A warning light bar stands across the roof of an outdoor robot. Design the support under its left end.

Datum: where the bar's vertical M12 stud passes the roof.
- The plastic roof slopes down 1.5° outboard. The bar's underside is 34.6 mm above the datum.
- Two rails under the bar, 12 wide and 15 high, end 17 mm inboard of the stud, 46 mm ahead of it and 46 mm behind. Each has an M4 thread in its end face, at mid-height.
- The roof's rear edge is rounded 22 mm. A 4.5 mm hole there, for a second fixing, lies 13.7 mm outboard and 56 mm behind the datum, and points 16° backward from the roof's normal.
- The nut on the stud is tightened from inside the roof.
- Load: 100 N fore or aft, 60 mm above the roof.
- Rain and sun; 60 a year.

The foot has to match a sloping roof, a rounded edge and two rails from different directions. PA12 sintered from powder makes that in one piece without a tool, and paint protects it from the sun.

Its sole is cut to the 1.5° slope and is about 87 mm long. The load gives 100 N x 60 mm = 6 N m; over the 44 mm from stud to edge that adds some 136 N to the stud, which an M12 hardly notices. The stud passes a 12.5 mm hole. Non-setting sealant under sole and lug, and round the stud and the lug's screw, keeps rain out of the roof's two holes.

The top widens to 106 mm along the robot, so that it covers both rail ends. Two 4.5 mm cross holes take long M4 screws through the 34 mm width into the rails. A 4 mm lug follows the roof's rounded edge to the second hole and stops the foot from turning. Two pockets from below save powder and leave side walls of 3 to 5 mm.

The part in CadQuery (millimetres):

```python
"""Bar foot."""

import math
import cadquery as cq

DRAFT = 1.5  # of the formed covers, in hollow tools
BOND = 0.1
ROOF_Z = 1213
REAR_LEAN = 12.6
NAPE_R = 22
LIGHT_BAR_Y = 100
LIGHT_BAR_Z = (1245, 1300)
BAR_FOOT, BAR_FOOT_X = (34, 84, 5), 98
FOOT_LUG, FOOT_LUG_AT = (13, 24, 4), (111, 16)  # behind each foot; its x, and the angle round the roof's rear edge
BAR_RAIL, BAR_RAIL_Y = (12, 15), (-46, 46)  # width and height of the two rails under the light bar


def polar(r, degrees):
    return r * math.cos(math.radians(degrees)), r * math.sin(math.radians(degrees))


def oblong(width, length, r):
    return cq.Sketch().rect(width, length).vertices().fillet(r)


draft_cos, draft_sin = polar(1, DRAFT)
rear_cos, rear_sin = polar(1, REAR_LEAN)
BAR_STUD = cq.Vector(BAR_FOOT_X * draft_cos, LIGHT_BAR_Y, ROOF_Z - BAR_FOOT_X * draft_sin)

# The roof and the nape fall away by the draft; the foot's origin lies on the roof
ROOF_DIR = cq.Vector(draft_sin, 0, draft_cos)
NAPE_DIR = cq.Vector(draft_sin, draft_cos * rear_cos, draft_cos * rear_sin)
NAPE_AT = cq.Vector(0, 287, 690) - BAR_STUD


def nape_edge():
    """The axis of the roof's rounded rear edge, at the lug: x along the edge, z out of the roof."""
    x = FOOT_LUG_AT[0] - BAR_STUD.x
    z = (-NAPE_R - x * ROOF_DIR.x) / ROOF_DIR.z
    y = (NAPE_DIR.dot(NAPE_AT) - NAPE_R - x * NAPE_DIR.x - z * NAPE_DIR.z) / NAPE_DIR.y
    return cq.Plane(origin=(x, y, z), xDir=NAPE_DIR.cross(ROOF_DIR), normal=ROOF_DIR)


def make_lug():
    """The screwed lug, shaped underneath to the roof's rear edge."""
    width, length, thick = FOOT_LUG
    r = NAPE_R + BOND
    roof = (
        cq.Workplane("YZ")
        .moveTo(-40, 0)
        .lineTo(-40, r)
        .lineTo(0, r)
        .threePointArc(polar(r, 45), (r, 0))
        .close()
        .extrude(20, both=True)
    )
    lug = (
        cq.Workplane("XY", origin=(0, (width - length) / 2, NAPE_R - 8))
        .box(width, length, thick + 8, centered=(True, True, False))
        .edges("|Z")
        .fillet(width / 2 - 1)
        .faces(">Z")
        .workplane(origin=(0, 0, 0))
        .hole(4.5)
        .rotate((0, 0, 0), (1, 0, 0), -FOOT_LUG_AT[1])
        .cut(roof)
    )
    return cq.Workplane(obj=lug.val().moved(cq.Location(nape_edge())))


def make_bar_foot():
    """Stands on the roof's slope under one end of the light bar, and is screwed to the ends of its rails."""
    width, length, r = BAR_FOOT
    top = LIGHT_BAR_Z[0] - BAR_STUD.z
    rail_z = top - BAR_RAIL[1] / 2

    foot = (
        cq.Workplane("XY", origin=(0, 0, -3))
        .placeSketch(
            oblong(width + 4, length + 4, r + 2),
            oblong(width, length, r).moved(cq.Location((0, 0, top - BAR_RAIL[1] + 3))),
        )
        .loft(ruled=True)
    )
    head = (
        cq.Workplane("XY", origin=(0, 0, rail_z))
        .box(width, 2 * BAR_RAIL_Y[1] + BAR_RAIL[0] + 2, BAR_RAIL[1])
        .edges("|X")
        .fillet(2)
    )
    below = (
        cq.Workplane(cq.Plane(origin=(0, 0, 0), xDir=(draft_cos, 0, -draft_sin), normal=ROOF_DIR))
        .rect(2 * width, 2 * length)
        .extrude(-10)
    )
    windows = (
        cq.Workplane("XY", origin=(0, 0, -3))
        .rarray(1, 48, 1, 2)
        .box(width - 6, 28, 31, centered=(True, True, False))
        .edges("|Z")
        .fillet(3)
    )
    stud_hole = cq.Workplane("XY", origin=(0, 0, -3)).circle(12.5 / 2).extrude(top + 4)
    rail_holes = (
        cq.Workplane("YZ")
        .pushPoints([(y, rail_z) for y in BAR_RAIL_Y])
        .circle(4.5 / 2)
        .extrude(width, both=True)
    )
    return (
        foot.union(head)
        .cut(below)
        .union(make_lug())
        .cut(windows)
        .cut(stud_hole)
        .cut(rail_holes)
    )


result = make_bar_foot()
```
